- Joins a welded swing arm to its pivot shaft, with no slip between them.
- Shaft: 34.925 mm, with a 10 × 8 × 70 mm key standing 3 mm out of it. Its end lies 90 mm from the spacer sleeve that the hub meets inboard.
- Datum: the sleeve's face. A steel tube, 63.5 mm wide and up to 63.5 mm deep, is notched over the hub and welded on, centred 35 mm out.
- On half of the hubs, two 12.7 mm crank plates are also welded on, 26 mm apart about the same centre.
- A 57 mm washer bolted to the shaft's end holds the hub outboard.
- Torque through the key: up to 345 N m, when one of two drive cylinders fails.
- Twenty a year.

The hub fills the 90 mm between sleeve and shaft end. Tube and cranks are welded to it, so it is S235. An outside diameter of 69.85 mm is larger than the tube's 63.5 mm depth, so the notched tube end sits fully on the round.

The keyway is 10 mm wide and reaches 20.8 mm from the axis, which clears the key's top and leaves 14 mm of wall. At 345 N m the key pushes with 345 / 0.0175 = 20 kN on 3 × 60 mm of straight flank, or about 110 MPa. That is about half of the steel's yield, which is 215 MPa in bar this thick.

Each blank is turned and broached. The bore is brought to 35 mm after welding, because the heat pulls it out of round. That leaves 0.075 mm on the shaft, enough to slide the arm on. All end edges have 1 mm chamfers.

CAD program (FreeCAD, mm):

```python
"""Hub."""

import FreeCAD as App
import Part
from FreeCAD import Vector

LEAD_IN = 0.5
KEY_W = 10
KEYWAY_TO = 20.8
HUB_BORE = 35
HUB_D = 69.85
HUB_L = 90


def chamfered_ring(bore, d, length, c=LEAD_IN):
    a, b = bore / 2, d / 2
    ring = Part.makeCylinder(b, length).cut(Part.makeCylinder(a, length))
    rims = [e for e in ring.Edges if isinstance(e.Curve, Part.Circle)]
    return ring.makeChamfer(c, rims)


def keyway(length, to=KEYWAY_TO, w=KEY_W):
    return Part.makeBox(to, w, length, Vector(0, -w / 2, 0))


hub = chamfered_ring(HUB_BORE, HUB_D, HUB_L, 1)
hub = hub.cut(keyway(HUB_L))

result = hub
Part.show(result)
```
